Wrapped items slide over this deck from the folding section to the end crimpers, while the film's welded fin hangs down through a slot along the middle. The deck is in two halves, one each side of the slot; design one half that fits both.

Zero is the seam with the deck before it, on the centre line, at the supports' top.

- Supports: a side rail at y = 145 to 155, with M4 threads at x = 14 and 284, y = 150; 16 mm pillars at (0, 14) and (274, 32).
- The deck before it has its top at z = 2.
- The fin slot is 3 mm wide in all.
- Hot wheels turn below, up to z = −3.
- A pack guide is screwed down with M5 at (218, 82).
- The jaws' frames start at x = 304, from y = 125 to 145, and the posts that guide them at x = 302, from y = 145 outward. At their highest setting the crimpers sweep back to x = 370 at deck level.

Film runs at up to 34 m/min. Crumbs must wipe off. 600 a year.

Flat 304 sheet, 2 mm thick, brings the top level with the deck before it, so packs don't catch at the seam. It doesn't rust, wipes clean and takes the heat of the wheels below. As it is flat, those wheels keep their 3 mm of air.

The inner edge lies at y = 1.5, which gives half of the fin slot. The pillars carry the deck close to this edge, far from the rail.

At the jaws the outline steps. The outer strip stops at x = 299, 5 mm before the frames and 3 mm before their posts. The inner part, up to y = 110, runs on between them to x = 366. That is 4 mm short of the crimpers at their highest, so the gap that a pack must cross stays small.

Two 4.5 mm holes take the rail's screws, and a pressed-in M5 nut holds the pack guide. The outline has no handed features, so the same blank turned over makes the other half. All 600 a year are one laser-cut part.

The part in CadQuery (millimetres):

```python
"""Sealing deck.

The seam lies at x = 406 here, and z = 0 is the middle of the sheet, 1 above the supports' top.
"""

import cadquery as cq

BEAM_HALF = 155
HEAD_X = 818
HEAD_HALF_LENGTH = 112
HEAD_LEFT = HEAD_X - HEAD_HALF_LENGTH
CLEAR = {3: 3.4, 4: 4.5, 5: 5.5, 6: 6.6, 8: 9, 10: 11}  # ISO 273 medium
CLINCH = {4: (5.4, 7.9), 5: (6.4, 8.7)}  # self-clinching nuts: shank, body

BED_SIDE = 10
BED_SEAM = 406
BED_END = HEAD_X - 46
BED_DECK_SCREWS = ((20, 210, 392), (420, 690))
GUIDE_SCREWS_X = (346, 624)
GUIDE_SCREW_Y = 82
FIN_SLOT = 1.5

deck = (
    cq.Workplane("XY")
    .polyline([
        (BED_SEAM + 0.5, FIN_SLOT),
        (BED_END, FIN_SLOT),
        (BED_END, 110),
        (HEAD_LEFT - 1, 110),
        (HEAD_LEFT - 1, BEAM_HALF),
        (BED_SEAM + 0.5, BEAM_HALF),
    ])
    .close()
    .extrude(1, both=True)
    .edges("|Z")
    .filter(lambda e: abs(e.Center().y - 110) < 0.01)
    .fillet(3)
)
deck = (
    deck.faces(">Z")
    .workplane(origin=(0, 0, 0))
    .pushPoints([(x, BEAM_HALF - BED_SIDE / 2) for x in BED_DECK_SCREWS[1]])
    .hole(CLEAR[4])
)
deck = (
    deck.faces(">Z")
    .workplane(origin=(0, 0, 0))
    .pushPoints([(GUIDE_SCREWS_X[1], GUIDE_SCREW_Y)])
    .hole(CLINCH[5][0])
)

result = deck
```
